- Right half of a hollow lift mast, welded to a left half on the centre plane. Datum: x rearward from the front plane, y from the centre plane, z from the floor.
- Seat: foot at z 25, y up to 103.5; M12 bolts through the front at y 78, z 310 and 450. A ledge fills y 0 to 60, z 25 to 31.
- Carriage starts at x 162. Its tongue and cables leave rearward within y 23, z 60 to 1,978.
- Gearbox inside the side wall: four M6 on a 75 circle about x 57, z 1,925, adjustable 14 up and 2 down. Its motor reaches 21 ahead of the front plane, z 1,625 to 1,955.
- Front: M8 at y 30, z 74 and 106; key access at y 16, z 884.
- Rear: M5 at y 60, z 196, adjustable by 3; M5 at y 38, z 43.
- Bending: 305 N m fore and aft.
- 300 yearly.

A channel open on the centre plane can be folded with two bends, and the rail and backing plates are welded in before the halves meet. It is laser-cut from 3 mm S235, 1,975 mm long, 156 mm deep and 103 mm wide.

Its second moment is about 3 x 156³/12 + 175 x 3 x 76.5² = 4.0 million mm⁴, so 305 N m gives 6 MPa. The weakest place is z 1,507 to 1,511, where the front wall has ended and the side wall is 148 mm deep: about 1.6 million mm⁴ is left, with 98 mm to the front edge, so the same moment gives 19 MPa, against a yield of 235 MPa.

The rear wall is cut back 25 mm from the centre for the tongue, up to z 1,978; the 22 mm left above joins the halves. From z 1,507 up, the front wall is cut away for the motor, and the side wall runs 50 mm forward as a cheek.

Four slots, 6.6 mm wide, let the gearbox rise to tension its chain. A short slot sets the M5 bracket, and a 12 mm hole admits the key. The foot is notched over the ledge. Slot, cheek and end edges are broken before powder coating, because hands and cables meet them.

CAD program (CadQuery, mm):

```python
"""Mast right. Its front plane lies at x = 85; y and z are counted as in the brief."""

import math
import cadquery as cq

CLEAR = {3: 3.4, 4: 4.5, 5: 5.5, 6: 6.6, 8: 9, 10: 11, 12: 13.5}
PLATE = 6
FLOOR_Z = 25
MAST_LEDGE_HALF = 60
MAST_BOLT_Y, MAST_BOLT_Z = 78, (310, 450)
MAST_BOLTS = [(y, z) for y in (-MAST_BOLT_Y, MAST_BOLT_Y) for z in MAST_BOLT_Z]
MAST_X0, MAST_X1, MAST_W, MAST_T, MAST_TOP = 85, 241, 206, 3, 2000
MAST_FRONT_R, MAST_REAR_R = 8, 16
SLOT_W = 50
SLOT_Z1 = 1978
HEAD_X = 35
HEAD_Z0 = 1511
HEAD_Z1 = 1553
CHAIN_LINKS = 304
SPROCKET_X, SPROCKET_Z = 142, 1925
TAKE_UP = (-2, 14)
GEARBOX_PCD = 75
IDLER_BLOCK_Y = 30
ANCHOR_PITCHES = 82
CLAMP_SCREW_Y = 16
PLUG_D = 12
LIMIT_Y = 60
LIMIT_SCREW_Z = (1834, 196)
BRIDGE_SCREWS = [(-38, 43), (38, 43)]


def sin(degrees):
    return math.sin(math.radians(degrees))


def cos(degrees):
    return math.cos(math.radians(degrees))


def polar(radius, degrees, about=(0, 0)):
    return (about[0] + radius * cos(degrees), about[1] + radius * sin(degrees))


def drill(x, spots, diameter, depth):
    """Holes square to the plane at x: depth to each side of it."""
    return cq.Workplane("YZ", origin=(x, 0, 0)).pushPoints(spots).circle(diameter / 2).extrude(depth, both=True)


def block(x0, x1, y0, y1, z0, z1):
    return cq.Workplane("XY", origin=(x0, y0, z0)).box(x1 - x0, y1 - y0, z1 - z0, centered=False)


SPROCKET_PITCH = 12.7  # chain pitch
SPROCKET_N = 15  # teeth
CHAIN_RUN = (CHAIN_LINKS - SPROCKET_N) / 2 * SPROCKET_PITCH
IDLER_Z, ANCHOR_Z = SPROCKET_Z - CHAIN_RUN, SPROCKET_Z - ANCHOR_PITCHES * SPROCKET_PITCH
GEARBOX_SCREWS = [polar(GEARBOX_PCD / 2, 45 + 90 * k, (SPROCKET_X, SPROCKET_Z)) for k in range(4)]
IDLER_BLOCK_SCREWS = [(IDLER_BLOCK_Y, IDLER_Z + z) for z in (-16, 16)]


def mast_half():
    """The folded half on the +y side, with the features that both halves have."""
    side, bend = MAST_W / 2, MAST_X0 + MAST_FRONT_R
    rear_bend = MAST_X1 - MAST_REAR_R
    sheet = (
        cq.Workplane("XY", origin=(0, 0, FLOOR_Z))
        .moveTo(MAST_X1, 0)
        .lineTo(MAST_X1, side - MAST_REAR_R)
        .tangentArcPoint((rear_bend, side), relative=False)
        .lineTo(bend, side)
        .tangentArcPoint((MAST_X0, side - MAST_FRONT_R), relative=False)
        .lineTo(MAST_X0, 0)
        .lineTo(MAST_X0 + MAST_T, 0)
        .lineTo(MAST_X0 + MAST_T, side - MAST_FRONT_R)
        .tangentArcPoint((bend, side - MAST_T), relative=False)
        .lineTo(rear_bend, side - MAST_T)
        .tangentArcPoint((MAST_X1 - MAST_T, side - MAST_REAR_R), relative=False)
        .lineTo(MAST_X1 - MAST_T, 0)
        .close()
        .extrude(MAST_TOP - FLOOR_Z)
    )
    cheek = (
        cq.Workplane("XZ", origin=(0, side, 0))
        .polyline([
            (bend, HEAD_Z0),
            (MAST_X0, HEAD_Z0),
            (HEAD_X, HEAD_Z1),
            (HEAD_X, SLOT_Z1),
            (MAST_X0 + MAST_T, SLOT_Z1),
            (MAST_X0 + MAST_T, MAST_TOP),
            (bend, MAST_TOP),
        ])
        .close()
        .extrude(MAST_T)
        .edges("|Y and <X").edges("<Z").fillet(10)
        .edges("|Y and <X").edges(">Z").fillet(3)
    )
    return (
        sheet
        .cut(block(0, bend, 0, side, HEAD_Z0 - 4, MAST_TOP))
        .union(cheek)
        .cut(block(MAST_X1 - MAST_T, MAST_X1, 0, SLOT_W / 2, 0, SLOT_Z1))
        .cut(drill(MAST_X0, [p for p in MAST_BOLTS if p[0] > 0], CLEAR[12], 5))
        .cut(drill(MAST_X1, BRIDGE_SCREWS[1:], CLEAR[5], 5))
        .cut(drill(MAST_X0, [(CLAMP_SCREW_Y, ANCHOR_Z)], PLUG_D, 5))  # a key reaches the chain clamp's screw
        .cut(block(MAST_X0, MAST_X0 + MAST_T, 0, MAST_LEDGE_HALF + 2, 0, FLOOR_Z + PLATE))
    )


def limit_slot(y, z):
    """Sets a limit bracket."""
    return (
        cq.Workplane("YZ", origin=(MAST_X1, 0, 0))
        .center(y, z)
        .slot2D(CLEAR[5] + 6, CLEAR[5], 90)
        .extrude(-MAST_T)
    )


def gearbox_slots():
    middle = (TAKE_UP[0] + TAKE_UP[1]) / 2
    return (
        cq.Workplane("XZ", origin=(0, MAST_W / 2, 0))
        .pushPoints([(x, z + middle) for x, z in GEARBOX_SCREWS])
        .slot2D(TAKE_UP[1] - TAKE_UP[0] + CLEAR[6], CLEAR[6], 90)
        .extrude(MAST_T)
    )


result = (
    mast_half()
    .cut(gearbox_slots())
    .cut(limit_slot(LIMIT_Y, LIMIT_SCREW_Z[1]))
    .cut(drill(MAST_X0, IDLER_BLOCK_SCREWS, CLEAR[8], 5))
)
```
